- Upright in a robot's chest that carries arms, neck and power board.
- Datum: the waist axis at the waist drive's output; x right, y forward, z up.
- Floor plate, top at z = 9: M4 from below at y = -10, x = ±47, ±74, ±99.5, and at y = -28, x = ±99.5.
- Arm drives: outputs on y = -14, looking forward, at x = ±34, z = 92; 12 mm pilot, eight M4 on 29 mm.
- Neck post, behind y = -14: M5 from the front at x = 0, z = 150, 164, 178.
- Power board, in front: M3 at x = ±11, z = 72, and x = ±31, z = 118 and 182.
- Battery bridge, on top at z = 194: M4 at x = ±18, ±26, y = -10.
- Back cover: M3 at x = ±99.5, y = -38, z = 50.
- Batteries begin at y = -4. The 74 mm waist drive reaches z = 59.
- Load: 8 kg per hand, held out at y = 446.
- 50 a year.

Between the arm drives' faces and the batteries there are 10 mm, so the frame is an 8 mm plate with 2 mm of air in front. It is milled from 7075.

Held forward, the loads in both hands bend it with 2 x 78.5 x 0.46 = 72 N m, and the arms' own weight adds about 4, which makes 76 N m. Beside the lower windows the plate has only 58 mm of width left, which alone would give 123 MPa and flex visibly. A 9 mm rib along each edge therefore makes the section 32 mm deep at the foot. The ribs also take the rear floor screws and the back cover.

The middle is open to x = ±39 and z = 66, which clears the waist drive. Above the arm drives the outline narrows to the neck and the bridge.

Six windows save weight between the load paths. The neck's M5 heads are sunk 5 mm, so they stay clear of the power board. The board's threads go right through the plate.

CAD program (FreeCAD, mm):

```python
"""Chest frame."""

import FreeCAD as App
import Part
from FreeCAD import Vector
import math

LEAD_IN = 0.4  # chamfer of bores, pilots and shaft ends
PITCH = {2: 0.4, 2.5: 0.45, 3: 0.5, 4: 0.7, 5: 0.8, 6: 1}
CLEARANCE = {2: 2.4, 2.5: 2.9, 3: 3.4, 4: 4.5, 5: 5.5, 6: 6.6}
COUNTERBORE = {2: 4.3, 2.5: 5.1, 3: 6.1, 4: 7.6, 5: 9.2, 6: 10.7}
X, Y, Z = Vector(1, 0, 0), Vector(0, 1, 0), Vector(0, 0, 1)


def facing(point, way):
    """A place at point whose z looks along way."""
    return App.Placement(Vector(*point), App.Rotation(Z, way))


def bolt_circle(diameter, count, z=0):
    angles = [math.radians((180 + k * 360) / count) for k in range(count)]
    return [App.Placement(Vector(diameter / 2 * math.cos(a), diameter / 2 * math.sin(a), z), App.Rotation()) for a in angles]


def outline(*corners):
    """A face through corners (u, v) or (u, v, radius)."""
    points, runs = [Vector(c[0], c[1], 0) for c in corners], []
    for k, corner in enumerate(corners):
        here = points[k]
        if len(corner) < 3:
            runs.append((here,))
            continue
        radius = corner[2]
        back = (points[k - 1] - here).normalize()
        on = (points[(k + 1) % len(points)] - here).normalize()
        half = back.getAngle(on) / 2
        leg = radius / math.tan(half)
        middle = here + (back + on).normalize() * (radius / math.sin(half) - radius)
        runs.append((here + back * leg, middle, here + on * leg))
    edges = []
    for run, following in zip(runs, runs[1:] + runs[:1]):
        if len(run) == 3:
            edges.append(Part.Arc(*run).toShape())
        edges.append(Part.LineSegment(run[-1], following[0]).toShape())
    return Part.Face(Part.Wire(edges))


def oblong(u0, u1, v0, v1, radius):
    return outline((u0, v0, radius), (u1, v0, radius), (u1, v1, radius), (u0, v1, radius))


def both_sides(*corners):
    """An outline from its +u half."""
    return outline(*corners, *((-c[0], *c[1:]) for c in reversed(corners)))


def pad(axis, low, high, face):
    """Extrudes a face along an axis. Its (u, v) are (y, z) along X and (x, z) along Y."""
    way, turn = {"X": (X, App.Rotation(Vector(1, 1, 1), 120)), "Y": (Y, App.Rotation(X, 90))}[axis]
    place = App.Placement(way * low, turn)
    return face.transformed(place.toMatrix()).extrude(way * (high - low))


def bore(seats, *steps):
    """The tools of a stepped hole, given as (diameter, z) from its top down, at each seat."""
    pieces = []
    for (upper, top), (lower, bottom) in zip(steps, steps[1:]):
        if top == bottom:
            continue
        if upper == lower:
            pieces.append(Part.makeCylinder(lower / 2, top - bottom, Vector(0, 0, bottom)))
        else:
            pieces.append(Part.makeCone(lower / 2, upper / 2, top - bottom, Vector(0, 0, bottom)))
    return [piece.transformed(seat.toMatrix()) for seat in seats for piece in pieces]


def clearance_holes(m, length, grip, seats, above):
    """Through holes for the screws, counterbored from above their seats."""
    return bore(seats, (COUNTERBORE[m], above), (COUNTERBORE[m], 0), (CLEARANCE[m], 0), (CLEARANCE[m], -grip))


def tapped_holes(m, length, grip, seats, through=0):
    """Threads for the screws: through so much metal, or blind with the tap drill run on."""
    pitch = PITCH[m]
    if through:
        return bore(seats, (m, -grip), (m, -grip - through))
    end = -length - 2 * pitch
    return bore(seats, (m, -grip), (m, end), (m - pitch, end), (m - pitch, end - 2 * pitch))


SHELL_GRIP = 3.5
BOARD_THICKNESS = 1.6
OUTPUT_PILOT = 12
OUTPUT_GRIP = 2.5

BASE_TOP = 9
FRAME_HALF = 104
WEB_BACK, WEB_FRONT, RIB_BACK, FRAME_TOP, BRIDGE = -14, -6, -38, 194, 6
SHRUG = Vector(34, WEB_BACK, 92)

# Screws are (m, length, grip, seats)
OUTPUT_SCREWS = (4, 8, OUTPUT_GRIP, bolt_circle(29, 8, OUTPUT_GRIP))
BASE_SCREWS = (4, 12, 4, [facing((side * x, y, BASE_TOP - 4), -Z) for side in (1, -1) for x, y in ((47, -10), (74, -10), (99.5, -10), (99.5, -28))])
BRIDGE_SCREWS = (4, 16, BRIDGE, [facing((x, -10, FRAME_TOP + BRIDGE), Z) for x in (-26, -18, 18, 26)])
NECK_POST_SCREWS = (5, 12, 3, [facing((0, WEB_BACK + 3, z), Y) for z in (150, 164, 178)])
SPACER = 5
POWER_BOARD_HOLES = [(side * x, z) for side in (1, -1) for x, z in ((11, 72), (31, 118), (31, 182))]
POWER_BOARD_SCREWS = (3, 12, SPACER + BOARD_THICKNESS, [facing((x, WEB_FRONT + SPACER + BOARD_THICKNESS, z), Y) for x, z in POWER_BOARD_HOLES])
BACK_SCREWS = (3, 8, SHELL_GRIP, [facing((x, RIB_BACK - SHELL_GRIP, 50), -Y) for x in (-99.5, 99.5)])


def make_chest_frame():
    """Carries both shrug drives' outputs, the neck post and the power board"""
    thickness = WEB_FRONT - WEB_BACK
    web = pad("Y", WEB_BACK, WEB_FRONT, both_sides((36, FRAME_TOP, 3), (42, 170, 8), (FRAME_HALF, 150, 16), (FRAME_HALF, BASE_TOP), (39, BASE_TOP), (39, 66, 12)))
    ribs, pockets, holes = [], [], []
    for side in (1, -1):
        low, high = sorted((side * (FRAME_HALF - 9), side * FRAME_HALF))
        ribs.append(pad("X", low, high, outline((WEB_BACK, BASE_TOP), (WEB_BACK, 116), (RIB_BACK, 86, 20), (RIB_BACK, BASE_TOP))))
        for u0, u1, v0, v1, radius in ((52, 88, 28, 66, 8), (62, 88, 76, 142, 8), (13, 29, 132, 168, 7)):
            u0, u1 = sorted((side * u0, side * u1))
            pockets.append(pad("Y", WEB_BACK, WEB_FRONT, oblong(u0, u1, v0, v1, radius)))

        # pilot bore and screw holes of the shrug drive's output
        place = facing((side * SHRUG.x, SHRUG.y, SHRUG.z), Y)
        holes += bore([place], (OUTPUT_PILOT, thickness), (OUTPUT_PILOT, LEAD_IN), (OUTPUT_PILOT + 2 * LEAD_IN, 0))
        m, length, grip, seats = OUTPUT_SCREWS
        holes += clearance_holes(m, length, grip, [place * seat for seat in seats], thickness - grip)

    holes += clearance_holes(*NECK_POST_SCREWS, 5)
    holes += tapped_holes(*POWER_BOARD_SCREWS, thickness)
    for screws in (BASE_SCREWS, BRIDGE_SCREWS, BACK_SCREWS):
        holes += tapped_holes(*screws)

    frame = web.multiFuse(ribs).removeSplitter()
    return frame.cut(pockets).cut(holes).removeSplitter()


result = make_chest_frame()
Part.show(result)
```
